Inside the robot's wrist a short shaft with a mitre gear drives the last reducer. We want shaft, gear and bearings to slide in as one unit from the front. You design the housing that makes them a unit.

All distances run forward along the shaft from the gears' crossing point. The aluminium wrist body has a 30 mm bore from 11 to 56, then opens to 48 mm. The reducer's rear end stands at 60. The bearings are two 688s, 8 × 16 × 5, lying at 24 to 29 and 53 to 58. Between them the shaft has a 10 mm collar. The gear's 19 mm hub ends at 22.

The shaft turns at up to 4,400 rpm. Tooth force puts about 70 N on the rear bearing. The outer rings will be bonded in. The space is greased. 400 are wanted each year.

Both bearings must be in line, so I turn outside and bore in one chucking. The material is 6061, which expands with an aluminium wrist body and is strong enough for 70 N.

One bore of 16.02 mm takes both bearings as a slip fit for the bonding compound. It runs through from the rear to a lip with a 13 mm hole. The front bearing rests on that lip, and the rear one ends flush with the housing.

The body is 29.96 mm across for the 30 mm bore. A 47 mm flange, 3.9 mm thick, stops on the step at 56 and sets the gear's depth. It ends 0.1 mm short of the reducer, so the reducer still seats on its own face. The housing can therefore shift by that 0.1 mm. It stays uncoated, as nearly every surface is a fit.

The part in CadQuery (millimetres):

```python
"""Bevel cartridge. z runs forward from its rear end, which lies 24 mm ahead of the gears' crossing point."""

import cadquery as cq

BEARINGS = {"688": (8, 16, 5), "6805": (25, 37, 7), "6808": (40, 52, 7), "6812": (60, 78, 10)}
FIT = 0.02  # a side, off every spigot
EASE = 0.02  # across, on the bore in which the bearings slide
SMALL_SEAT = (BEARINGS["688"][1] + EASE) / 2
CARTRIDGE = ([(14.5, 0), (15 - FIT, 0.5), (15 - FIT, 32), (23.5, 32), (23.5, 35.9)], [(8.5, 0), (SMALL_SEAT, 0.5), (SMALL_SEAT, 34), (6.5, 34), (6.5, 35.9)])


def lathe_blank(piece):
    """Revolves (radius, height) corners about the z axis."""
    outside, inside = piece
    return cq.Workplane("XZ").polyline(outside + inside[::-1]).close().revolve(360, (0, 0), (0, 1))


result = lathe_blank(CARTRIDGE)
```
